Three joints of a robot arm end their travel against a rubber-like buffer. The buffer is a bought polyurethane sleeve, 27 mm across and 25 high, for a 12 mm pin. Design the pin that holds it.

- It screws into a cast aluminium link: M12 thread, 17 mm deep, whose first 3 mm are opened to 12.5 mm. The seat round it is flat.
- A cast lug swings against the sleeve. It covers the space from 4.5 mm above the seat upward, so nothing wider than the sleeve's hole may stand in its way there.
- Load from the drive at its peak: 430 N m at 98 mm radius, so 4.4 kN sideways, about 16 mm above the seat and at worst at the tip.
- In a crash at full speed the pin may bend, but the casting must survive, and the pin must come out with a spanner.
- 1,200 a year.

The load bends the pin at the foot of its 12 mm shank. With 4.4 kN acting 13 mm above that section the stress is 57 N m / 170 mm³ = 340 MPa; with the load at the tip, 24 mm up, it is 620 MPa. Mild steel would stay bent after an ordinary stop. Quenched and tempered 42CrMo4 yields at about 750 MPa, so it springs back, yet it still bends before it snaps.

A collar 3 mm high spreads the tipping load on the soft casting and passes 1.5 mm under the lug. It is a hexagon, 24 mm across flats, so it is also the spanner's grip. A 1.5 mm radius eases the corner above it.

The shank stands 27 mm above the seat, 1 mm short of the sleeve's end, so the lug never meets steel. The stud is 16 mm long and plain for its first 3 mm, where the hole is opened.

The pin is turned and threaded from bar; only the hexagon is milled. It is blackened.

CAD program (OpenSCAD, mm):

```openscad
// Stop pin.

$fn = 96;

STOP_PIN = [12, 27, 16];  // diameter, height, stud
STOP_COLLAR = [24, 3];    // across flats, thickness

d = STOP_PIN[0];
height = STOP_PIN[1];
stud = STOP_PIN[2];
across = STOP_COLLAR[0];
collar = STOP_COLLAR[1];

stud_chamfer = 1.2;
top_chamfer = 1;
collar_fillet = 1.5;
eps = 0.01;


module hexagon(across) {
    circle(d = across / cos(30), $fn = 6);
}


// Half section as (radius, z), from the stud's end up.
module stop_pin_profile() {
    polygon([
        [0, -stud],
        [d / 2 - stud_chamfer, -stud],
        [d / 2, -stud + stud_chamfer],
        [d / 2, 0],
        [across / 2 + 1.5, 0],
        [across / 2 + 1.5, collar],
        for (k = [0 : 24])
            let (a = 270 - 90 * k / 24)
            [d / 2 + collar_fillet * (1 + cos(a)), collar + collar_fillet * (1 + sin(a))],
        [d / 2, height - top_chamfer],
        [d / 2 - top_chamfer, height],
        [0, height]
    ]);
}


intersection() {
    rotate_extrude() stop_pin_profile();
    translate([0, 0, -stud - eps])
        linear_extrude(stud + height + 2 * eps) hexagon(across);
}
```
